Rain must stay out of a robot's body under this top, which runs from a smaller cover at y −239 mm to the end at y 355 (x across, y along, z up, from the ground under the middle). It fits over walls with outer faces at x ±150.5 and tops at z 218.4, held by five M6 screws a side at z 200, 117 apart from y −188, and meets an upturned floor at z 102; a 254 × 100 mm battery lifts out through its opening, which a strip at y 242 closes and a hatch seals with foam at z 235.8, 7.5 wide inside x ±136. A cross bar with two M4 screws at each end (y ±13, z 229.5) puts 490 N on the opening's sides, and a 136 × 62 panel centred at x 71, y 279 has M4 screws at ±62, ±25 and 85 × 32 of switches below; 150 a year.

One folded sheet of 1.5 mm DC01 makes top, sloped nose, end face and side flanges, so no seam runs across the nose or the end. The flanges lap the walls outside, down to z 190, or 102 at the end, and shed water past the joint. A play of 0.3 mm a side leaves room for the powder coat and the scatter of the bends.

The opening's sides fold up into rims that stand 14 mm above the top at z 222, so water runs off below the foam. Their inner faces are 268 mm apart, 14 more than the battery. The bar's 490 N reaches them through four screws: 123 N on 4 × 1.5 mm of sheet is 20 MPa. The panel sits over a 110 × 48 mm window, and its M4 threads are clinch nuts in 5.4 mm holes, since the sheet is too thin to tap.

Two joints would let rain in if fitted dry: the slot against the smaller cover, under 1 mm wide, which also runs up the rims' front corners and opens to about 1.5 × 3 mm at their feet, and the one under the panel. Both are bedded in non-setting sealant when the top is fitted, so cover and panel still come off. The two folded corners where the nose meets the end face each have a hole about 1.5 mm across, past the end of the wall. From each a slit 0.5 mm high runs about 15 mm along the wall's top, under the nose's folded edge, where no flange laps it. Holes and slits are filled with the same sealant.

CAD program (CadQuery, mm):

```python
"""Deck."""

from math import degrees, tan
import cadquery as cq

SIDES = (1, -1)  # right, left
SKIN = 1.5
SLAB_T = 10
SEAM = 0.3  # gap at a folded corner
EDGE_BREAK = 0.3  # on the cut edges of the outer sheets: too large to tumble, they are brushed in the flat
CLEAR = {3: 3.4, 4: 4.5, 5: 5.5, 6: 6.6, 10: 10.6}
CLINCH = {4: (5.4, 7.9, 2), 6: (8.7, 11, 4)}  # shank, body, height
WALL_X = 150.5
HULL_Y = 355
DECK_Z = 222
LAP_PLAY = 0.3  # each side, for the powder coat and the scatter of the bends
HULL_X = WALL_X + LAP_PLAY + SKIN
NOSE_Y = 312
NOSE_Z = 216
CHIN_Z = 102
LAP, END_LAP = 32, 18.5  # flanges of deck and cover over the tub
SPLIT_Y = -239  # seam between end cover and deck
RIM_X, RIM_FRONT, RIM_REAR = 135.5, -238, 242
DECK_SCREWS = [(-188 + 117 * k, 200) for k in range(5)]
HATCH_Z = 240
UNDER_HATCH = HATCH_Z - SKIN
GASKET_T = 4
GASKET_SQUEEZE = 1.3
RIM_Z = UNDER_HATCH - GASKET_T + GASKET_SQUEEZE
SPACER_H = 4
BAR_SCREW_Y = 13
BAR_TOP = UNDER_HATCH - SPACER_H
PANEL_X = 71
PANEL_Y = 279
PANEL_SCREWS = [(x, y) for x in (-62, 62) for y in (-25, 25)]
PANEL_WINDOW = (110, 48)


def section(points, t, plane):
    """The section of folded sheet whose middle line has these corners."""
    there, back = [], []
    for a, b in flats(points, t):
        way = (b - a).normalized()
        aside = cq.Vector(-way.y, way.x) * (t / 2)
        there = there + [(a + aside, b + aside)]
        back = [(b - aside, a - aside)] + back
    profile = plane.moveTo(back[-1][1].x, back[-1][1].y)
    for side in (there, back):
        for k, (a, b) in enumerate(side):
            if k:
                profile = profile.tangentArcPoint((a.x, a.y), relative=False)
            else:
                profile = profile.lineTo(a.x, a.y)
            profile = profile.lineTo(b.x, b.y)
    return profile.close()


def flats(points, t):
    """The straight runs of such a section, as pairs of ends."""
    corners = [cq.Vector(*p) for p in points]
    ways = [(b - a).normalized() for a, b in zip(corners, corners[1:])]
    setbacks = [0.0] + [1.5 * t * tan(u.getAngle(v) / 2) for u, v in zip(ways, ways[1:])] + [0.0]
    return [(corners[k] + way * setbacks[k], corners[k + 1] - way * setbacks[k + 1]) for k, way in enumerate(ways)]


def bend(start, end, out, inside, t, leg=0):
    """Folds the sheet's edge from start to end: it runs on along out, turns toward inside, and ends in a plain leg."""
    start, end, out, inside = cq.Vector(*start), cq.Vector(*end), cq.Vector(*out), cq.Vector(*inside)
    along, middle, length = out.cross(inside), (start + end) * 0.5, (end - start).Length
    fold = (
        cq.Workplane(cq.Plane(middle, along, out))
        .rect(length, t)
        .revolve(90, (0, -1.5 * t, 0), (1, -1.5 * t, 0))
    )
    if leg:
        root = cq.Plane(middle + (out + inside) * (1.5 * t), along, inside)
        fold = fold.union(cq.Workplane(root).rect(length, t).extrude(leg))
    return fold


def cut_holes(part, plane, spots, d, depth):
    """Round holes from a plane, to a depth on both of its sides."""
    return part.cut(plane.workplane(offset=-depth).pushPoints(spots).circle(d / 2).extrude(2 * depth))


def break_edges(part, size):
    """Bevels the outline and windows of a folded sheet, round its bends too; a size of 0 leaves them as the laser cuts them.
    A wedge is run along each edge, since a chamfer can't end in the point where two bends meet."""
    if not size:
        return part
    solid, wedges, air = part.solids().val(), [], size / 10
    for edge in solid.Edges():
        faces = edge.ancestors(solid, "Face").Faces()
        if edge.IsClosed() or len(faces) < 2 or edge.Length() < 2 * SKIN:
            continue
        middle = edge.positionAt(0.5)
        a, b = (face.normalAt(middle) for face in faces)
        if abs(a.dot(b)) > 0.3 or solid.isInside(middle + (a - b) * air):  # not square, or hollow
            continue
        start = edge.positionAt(0)
        a, b = (face.normalAt(start) for face in faces)
        corners = [start - a * (size + air) + b * air, start + (a + b) * air, start - b * (size + air) + a * air]
        wedge = cq.Face.makeFromWires(cq.Wire.makePolygon(corners, close=True))
        if edge.geomType() == "LINE":
            wedges.append(cq.Solid.extrudeLinear(wedge, edge.positionAt(1) - start))
        else:
            centre = edge.arcCenter()
            axis = (start - centre).cross(edge.tangentAt(0))
            wedges.append(cq.Solid.revolve(wedge, degrees(edge.Length() / edge.radius()), centre, centre + axis))
    return cq.Workplane(obj=solid.cut(*wedges).clean())


NOSE_SLOPE = (DECK_Z - NOSE_Z) / (HULL_Y - NOSE_Y)


def under_nose(y):
    """The height that a side wall may reach below the deck's bend."""
    return DECK_Z - 2 * SKIN - 2 * SEAM - NOSE_SLOPE * max(abs(y) - NOSE_Y, 0)


def hood(way, start):
    """Top, nose and end face of the hull from y = start toward the end at way * y, with the flanges that lap the tub."""
    half, mid_z, lap_z = HULL_X - 2 * SKIN, DECK_Z - SKIN / 2, DECK_Z - LAP
    line = [(start, mid_z), (way * NOSE_Y, mid_z), (way * (HULL_Y - SKIN / 2), NOSE_Z - SKIN / 2), (way * (HULL_Y - SKIN / 2), CHIN_Z)]
    part = section(line, SKIN, cq.Workplane("YZ", origin=(-half, 0, 0))).extrude(2 * half)
    top, nose, face = flats(line, SKIN)
    slope = (nose[1] - nose[0]).normalized()
    down = cq.Vector(way * slope.y, -way * slope.x)
    root = nose[0] + down * (1.5 * SKIN)
    lap_y, face_y = way * (HULL_Y - END_LAP), way * (HULL_Y - 2 * SKIN)
    nose_start = root + slope * (2 * SEAM)
    nose_end = root + slope * ((lap_y - way * SEAM - root.x) / slope.x)
    mitre = root.x + way * SEAM
    legs = [[(top[0].x, lap_z), (top[1].x - way * SEAM, lap_z), (top[1].x - way * SEAM, mid_z - 1.5 * SKIN), (top[0].x, mid_z - 1.5 * SKIN)],
            [(nose_start.x, nose_start.y), (nose_end.x, nose_end.y), (nose_end.x, lap_z), (mitre + way * SEAM, lap_z)],
            [(face_y, under_nose(face_y) - SKIN), (lap_y, under_nose(face_y) - SKIN), (lap_y, CHIN_Z), (face_y, CHIN_Z)]]
    for s in SIDES:
        side = cq.Workplane("YZ", origin=(s * (HULL_X - SKIN / 2) - SKIN / 2, 0, 0))
        for (a, b), inside, leg in zip((top, nose, face), ((0, -1), (down.x, down.y), (-way, 0)), legs):
            part = part.union(bend((s * half, a.x, a.y), (s * half, b.x, b.y), (s, 0, 0), (0, *inside), SKIN))
            part = part.union(side.polyline(leg).close().extrude(SKIN))
    centre = (way * PANEL_X, way * PANEL_Y)
    window = cq.Workplane("XY", origin=(*centre, mid_z)).box(*PANEL_WINDOW, 2 * SKIN).edges("|Z").fillet(4)
    part = part.cut(window)
    spots = [(centre[0] + x, centre[1] + y) for x, y in PANEL_SCREWS]
    return cut_holes(part, cq.Workplane("XY", origin=(0, 0, mid_z)), spots, CLINCH[4][0], SKIN)


def make_deck(edge_break=EDGE_BREAK):
    """Non-setting sealant fills its slot against the end cover, the corners between nose and end face and the slits beside them
    over the walls, and beds the panel."""
    mid_z, edge, start = DECK_Z - SKIN / 2, RIM_X + SKIN, RIM_FRONT + SKIN + SEAM
    part = hood(1, SPLIT_Y + SEAM)
    part = part.cut(
        cq.Workplane("XY", origin=(0, RIM_REAR + SKIN - 2 * HULL_Y, mid_z))
        .box(2 * edge, 2 * HULL_Y, 2 * SKIN, centered=(True, False, True))
    )
    part = part.cut(
        cq.Workplane("XY", origin=(0, RIM_REAR, mid_z))
        .box(2 * edge + 2, SKIN, 2 * SKIN, centered=(True, False, True))  # bend relief
    )
    for s in SIDES:
        part = part.union(
            bend((s * edge, start, mid_z), (s * edge, RIM_REAR, mid_z), (-s, 0, 0), (0, 0, 1), SKIN, leg=RIM_Z - DECK_Z - SKIN)
        )
    part = cut_holes(part, cq.Workplane("YZ"), DECK_SCREWS, CLEAR[6], HULL_X + 1)
    part = cut_holes(part, cq.Workplane("YZ"), [(s * BAR_SCREW_Y, BAR_TOP - SLAB_T / 2) for s in SIDES], CLEAR[4], HULL_X)
    return break_edges(part, edge_break)


result = make_deck()
```
